Datum for this hinge pin: the front arm's outer face, z to the rear. It carries one shell of a grapple and turns with it.

Along z:
- arms, bored 35: 0 to 10 and 236 to 246
- bronze bushes of the body, 35.05: 11.5 to 71.5 and 174.5 to 234.5
- levers, bored 35: 73 to 103 and 143 to 173
- cylinder eye, on one of the two pins: 104 to 142, pushing with 132.5 kN

In front, an 8 mm flag with a 20.4 mm hole is welded on; it stops the pin's rotation in the arm and bears on the arm's face, so that the nut cannot pull the pin through. At the rear come a disc spring (bore 31, 4.75 high when pressed) and a low M30 x 2 castle nut, 24 high, slotted over its last 9 mm, with a 6 mm spring pin. Shell width varies by 1.5 mm either way.

The pin must draw out for service after years of grit. 500 a year.

The bushes need a hard, smooth pin, while its core must be tough. So it is turned from tempered 42CrMo4, and the shank is induction-hardened and ground to 34.92 mm. That leaves 0.13 mm in the bushes. The front end stays soft for welding. Even so, 42CrMo4 cracks beside a cold weld, and this weld alone holds the pin against the nut's pull: the end must be preheated to 250 °C and cooled slowly under cover.

A stub of 20 mm, 14 long, takes the flag against the shoulder and leaves 6 mm for the weld.

The shank ends at 245 mm, 1 mm inside the rear arm's face. In a shell 1.5 mm narrower it stands 0.5 mm proud, but the disc spring, 3.5 thick and laid with its outer edge on the arm, is still hollow by 4.9 - 0.5 - 3.5 = 0.9 mm at its bore. It therefore presses on the arm and never on the shank. A relief of 27 mm leads to the M30 x 2 thread, which passes back through every bore.

The 6 mm cross hole is at 270.25 mm, the middle of the nut's slots. The slots are 9 deep, so the shell may be 1.5 mm wider or narrower.

The cylinder shears the pin at 66 kN / 958 mm² = 69 MPa. Bending is the greater load and depends on how arms and levers share it; strain gauges must settle it.

CAD program (build123d, mm):

```python
"""Hinge pin. z = 0 is the shoulder that the flag is welded against."""

from math import radians, tan
from build123d import *

PIN_D = 35
PIN_PLAY = 0.08
ARM_T = 10
ARM_Y = 118
STUB_D, STUB_L = 20, 14
ARM_OUT = ARM_Y + ARM_T / 2
NUT_D = 30
NUT_H = 24
NUT_HEX_H = 15
RELIEF_D, RELIEF_W = 27, 4
SHANK_L, THREAD_L = 2 * ARM_OUT - 1, 34  # the shank ends inside the rear arm, clear of the disc spring
DISC_H = 4.9
DISC_SET = 0.15  # at least: the nut goes on from there to its next slot, up to 0.5
COTTER_D = 6
COTTER_Y = ARM_OUT + DISC_H - DISC_SET + (NUT_HEX_H + NUT_H) / 2  # halfway up the slots, so the welded shell may be 1.5 wider or narrower


def drilled(at, along, d, depth, **more):
    return dict(at=list(at), along=list(along), d=d, depth=depth, **more)


def hole_room(hole):
    """What drill and tap take away, with the drill's point of 118 degrees."""
    r, depth = hole["d"] / 2, hole["depth"]
    mouth = [(hole["tap"] / 2, 0), (hole["tap"] / 2, hole["tap_depth"]), (r, hole["tap_depth"])] if "tap" in hole else [(r, 0)]
    with BuildPart() as room:
        with BuildSketch(Plane.XZ):
            Polygon((0, 0), *mouth, (r, depth), (0, depth + r / tan(radians(59))), align=None)
        revolve(axis=Axis.Z)
    return Plane(hole["at"], z_dir=hole["along"]) * room.part


def drill(holes):
    for hole in holes:
        add(hole_room(hole), mode=Mode.SUBTRACT)


CENTRE_D = 5
HINGE_PIN_HOLES = [drilled((NUT_D / 2, 0, ARM_OUT + COTTER_Y), (-1, 0, 0), COTTER_D, NUT_D + 2)]

r, end = (PIN_D - PIN_PLAY) / 2, SHANK_L + THREAD_L
with BuildPart() as part:
    with BuildSketch(Plane.XZ):
        Polygon((0, CENTRE_D / 2 - STUB_L), (CENTRE_D / 2, -STUB_L), (STUB_D / 2 - 1, -STUB_L), (STUB_D / 2, 1 - STUB_L), (STUB_D / 2, 0), (r, 0),
                (r, SHANK_L - 1), (r - 1, SHANK_L), (RELIEF_D / 2, SHANK_L), (RELIEF_D / 2, SHANK_L + RELIEF_W), (NUT_D / 2, SHANK_L + RELIEF_W),
                (NUT_D / 2, end - 1.5), (NUT_D / 2 - 1.5, end), (0, end), align=None)
    revolve(axis=Axis.Z)
    drill(HINGE_PIN_HOLES)

result = part.part
```
